A caster has to screw into the open lower end of a hollow cart leg. This part closes the leg and takes the thread.

- The leg is 304 stainless tube, 30 mm square with a 1.2 mm wall: 27.6 mm square inside with 0.8 mm corners. A weld seam up to 5 mm wide and 0.5 mm high runs down the middle of one inside wall.
- The part sits flush with the leg's end and is welded there. The welding jig must be able to hold it flush and square, from below only.
- The caster's stem is M12 x 1.75 and 25 mm long. A 1 mm serrated washer lies between caster and leg end.
- Worst load is 910 N on one caster, with the wheel 28 mm to the side of the stem.
- Yearly need: 2,400.

The leg is 304, so the plug is 304 too and welds to it directly. It is laser cut from 12 mm plate, then drilled and tapped.

The outline is 27.2 mm square, which leaves 0.2 mm a side to slide in. Its 1.5 mm corners clear the tube's 0.8 mm ones. A notch 6 mm wide and 0.5 mm deep in the middle of one side lets the seam pass; with the 0.2 mm gap there is 0.7 mm of room for it.

The M12 thread goes right through. Twelve millimetres is one thread diameter, or nearly seven turns, and the stem's remaining length runs free into the hollow leg. The wheel's offset brings 910 x 0.028 = 25 N m into the plug, which the thread and the washer against the plug's face take together. The same thread lets a screw in the jig pull the plug flush and square while it is welded.

CAD program (build123d, mm):

```python
"""Leg plug. The side frame's jig holds it flush and square by its thread while it is welded."""

from build123d import *

TUBE = 30
TUBE_WALL = 1.2
PLUG_W, PLUG_T, PLUG_R = TUBE - 2 * TUBE_WALL - 0.4, 12, 1.5
SEAM_W, SEAM_H = 6, 0.5  # room for the tube's inside seam
STEM_D = 12


def plug_blank():
    with BuildSketch() as blank:
        RectangleRounded(PLUG_W, PLUG_W, PLUG_R)
        with Locations((0, PLUG_W / 2)):
            Rectangle(SEAM_W, 2 * SEAM_H, mode=Mode.SUBTRACT)
    return blank.sketch


with BuildPart() as plug:
    extrude(plug_blank(), amount=PLUG_T)
    Hole(STEM_D / 2)  # tapped ISO M12 for the caster's stem

result = plug.part
```
